A hand-latched battery door on a sea-going drone needs its seal: one per aircraft, 6,000 a year, IP67.

The door has a groove 2.2 mm wide and 2.2 deep. Its centre line is 88.1 mm long at the bottom, 86.1 at the top and 55 high, with R4.25 in the upper corners and square lower ones. It faces a flat plastic land 2.5 mm wide. With the door shut, the groove's floor stands 2.4 mm from the land.

The door isn't rigid. Expect its sides to spring away by up to 0.4 mm, and by 0.55 once the plastic has soaked. Latch and hinge can hold about 100 N in all. The seal has to stay in the door when it is opened, in sun, salt and sand.

The seal must follow a door that moves by half a millimetre, without pushing it further away. That calls for a tall, narrow, soft section: 1.3 mm wide, 3.4 high, in EPDM of 30 Shore A, which stands sun and salt water.

Between rigid faces it is squeezed from 3.4 to 2.4, or 29%. With the sides sprung by 0.4 that falls to 18%, and with the door soaked to about 13%, which has to be proved by test.

At 25% squeeze, with a modulus near 1.1 MPa, the 280 mm loop pushes back with 0.25 x 1.1 x 1.3 x 280 = 100 N. A wider section would pass the limit.

The rubber fills 4.4 of the 5.3 mm² left in the shut groove, so it has room to bulge. It is pressed as one closed loop, with no joint to leak, and its flat back is glued into the groove.

The part in build123d (millimetres):

```python
"""Hatch seal."""

from functools import cache
from build123d import *

TUNNEL_W = 45.3
TUNNEL_H = 57.5
TUNNEL_R = 5.5
TUNNEL_WALL = 2.5
HATCH_SEAL_H = 3.4
HATCH_SEAL_W = 1.3


def tunnel_corners(inset):
    return (inset - TUNNEL_W, inset), (TUNNEL_W - inset, inset), (TUNNEL_W - 1 - inset, TUNNEL_H - inset), (inset + 1 - TUNNEL_W, TUNNEL_H - inset)


def tunnel_section(inset, y):
    """The battery tunnel's outline at y, moved inward. Its lower corners are nearly square."""
    with BuildSketch(Plane.XZ.offset(-y)) as sketch:
        Polygon(*tunnel_corners(inset), align=None)
        fillet(sketch.vertices().group_by(Axis.Y)[-1], TUNNEL_R - inset)
    return sketch.sketch.face()


def door_band(outer, inner, y):
    return (tunnel_section(outer, y) - tunnel_section(inner, y)).face()


@cache
def make_hatch_seal():
    """30 Shore A; the shut hatch squeezes it from 3.4 to 2.4, less what the door and its pins give"""
    with BuildPart() as part:
        extrude(door_band((TUNNEL_WALL - HATCH_SEAL_W) / 2, (TUNNEL_WALL + HATCH_SEAL_W) / 2, 0), HATCH_SEAL_H, (0, -1, 0))
    return part.solid()


result = make_hatch_seal()
```
